Seal the joint between a compressor's crankcase and the bearing housing bolted to it. Both faces are machined iron. Measured from the crank axis:

- the crankcase has a 120 mm opening, which a 119.9 mm spigot on the housing enters;
- the housing's flange is 144 mm across, with an ear of 13 mm radius around each screw;
- four M8 screws sit on a 144 mm circle, at 0, 90, 180 and 270 degrees.

Oil is splashed against the joint all the time. The case is vented, so there is hardly any pressure. The joint is opened only for an overhaul, and a new seal is fitted then. One per machine, 400 a year.

With splashed oil but no pressure, a soft sheet that fills the machining marks is enough. I use oil-proof jointing paper, 0.5 mm thick, cut with a steel-rule die.

The outline follows the flange but stays inside it: 142 mm across, with ears of 11 mm radius, so no paper sticks out. The opening is 121 mm, which leaves 0.55 mm all round the spigot and lets the gasket drop over it without tearing.

The screw holes are 9 mm. Between each hole and the opening 7 mm of paper remains, and the plain ring is 10.5 mm wide. Both are wide enough to cut and handle without tearing. Where the ears meet the ring, 5 mm fillets avoid a sharp notch.

CAD program (CadQuery, mm):

```python
"""Housing gasket."""

import math

import cadquery as cq

GASKET = 0.5
OPENING = 120
HOUSING_R = 72


def eared(t, radius, bolt_radius, ear=11, hole=9):
    """A round flange with an ear at each bolt."""
    ears = cq.Workplane("XY").polarArray(bolt_radius, 0, 360, 4).circle(ear).extrude(t)
    return (
        cq.Workplane("XY")
        .circle(radius)
        .extrude(t)
        .union(ears)
        .edges("|Z")
        .filter(lambda e: abs(math.hypot(e.Center().x, e.Center().y) - radius) < 0.01)
        .fillet(5)
        .cut(cq.Workplane("XY").polarArray(bolt_radius, 0, 360, 4).circle(hole / 2).extrude(t))
    )


window = cq.Workplane("XY").circle(OPENING / 2 + 0.5).extrude(GASKET)

result = eared(GASKET, HOUSING_R - 1, HOUSING_R).cut(window)
```
